Pressing this part with a thumb releases the four folded arms of a toy quadcopter and switches it on. It works upward through an 8.3 mm hole in the body's floor, which lies 2.4 to 3.3 mm above the ground, and it must stay clear of the ground at rest. Four catches rest on it 3.9 mm from the axis at a height of 4.2 mm; they need 1.3 mm of lift and push back with about 4 N in all. Fixed stops wait at 5.5 mm height, 3.8 to 5.2 mm from the axis. A 1.5 mm steel rod with a head of 2 × 0.5 mm stands on the axis, its foot 1.9 mm up, and must move with it. Build rate: 100,000 a year, indoor use.

Button and rod have to move as one for the toy's life, so the ABS is moulded over the rod's headed end. That saves a press or glue step, and the head can't pull out.

The face is 8 mm across, 0.15 mm clear of the hole all round, and lies 1 mm above the ground. A flange of 9.6 mm, wider than the hole, keeps the button in the body. Its top face at 4.2 mm lifts the catches, and after 1.3 mm it meets the fixed stops.

Inside, the button is hollow with walls of 0.9 mm, since a solid plug 3.2 mm thick would sink as it cools. A 3.5 mm stem in the middle surrounds 4.1 mm of the rod and keeps it upright. The outer edge of the face is rounded by 0.4 mm for the thumb.

The part in build123d (millimetres):

```python
"""Button. Moulded over the push rod's lower end."""

import math
from build123d import *

DRAFT = 0.55
SLOPE = math.tan(math.radians(DRAFT))
LOW = (Align.CENTER, Align.CENTER, Align.MIN)
WALL = 0.9
FLAT_Z = 2.4
FLOOR_Z = FLAT_Z + WALL
BUTTON_D = 8
BUTTON_Z = 1
FLANGE_D = 9.6
FLANGE_H = 0.9
STROKE = 1.3
ROD_D = 1.5
ROD_HEAD = (2, 0.5)
STEM_D = 3.5
STEM_TOP = 6
ROD_Z = BUTTON_Z + WALL
BOARD_Z = 50
SWITCH = (3.4, 3, 2.3)
SWITCH_STEM = (1.2, 1.5, 0.5)
SWITCH_PUSH = 1
ROD_TOP = BOARD_Z - SWITCH[2] - SWITCH_STEM[1] + SWITCH_PUSH - STROKE


def boss(x, y, d, tip, root):
    """A drafted round that is d across at its tip."""
    with BuildPart() as round_:
        with Locations(Plane((x, y, tip), z_dir=(0, 0, root - tip))):
            Cone(d / 2, d / 2 + SLOPE * abs(root - tip), abs(root - tip), align=LOW)
    return round_.part


def make_push_rod():
    with BuildPart() as rod:
        Cylinder(ROD_D / 2, ROD_TOP - ROD_Z, align=LOW)
        chamfer(rod.edges().group_by(Axis.Z)[-1], 0.3)
        Cylinder(ROD_HEAD[0] / 2, ROD_HEAD[1], align=LOW)  # the head anchors it in the button
    return rod.part


with BuildPart() as button:
    with Locations((0, 0, BUTTON_Z)):
        Cylinder(BUTTON_D / 2, FLOOR_Z - BUTTON_Z, align=LOW)
    fillet(button.edges().group_by(Axis.Z)[0], 0.4)
    with Locations((0, 0, FLOOR_Z)):
        Cylinder(FLANGE_D / 2, FLANGE_H, align=LOW)
    with Locations((0, 0, ROD_Z)):
        Cylinder(BUTTON_D / 2 - WALL, FLOOR_Z + FLANGE_H, align=LOW, mode=Mode.SUBTRACT)
    add(boss(0, 0, STEM_D, STEM_TOP, ROD_Z))
    with Locations((0, 0, ROD_Z)):
        add(make_push_rod(), mode=Mode.SUBTRACT)

result = button.part
```
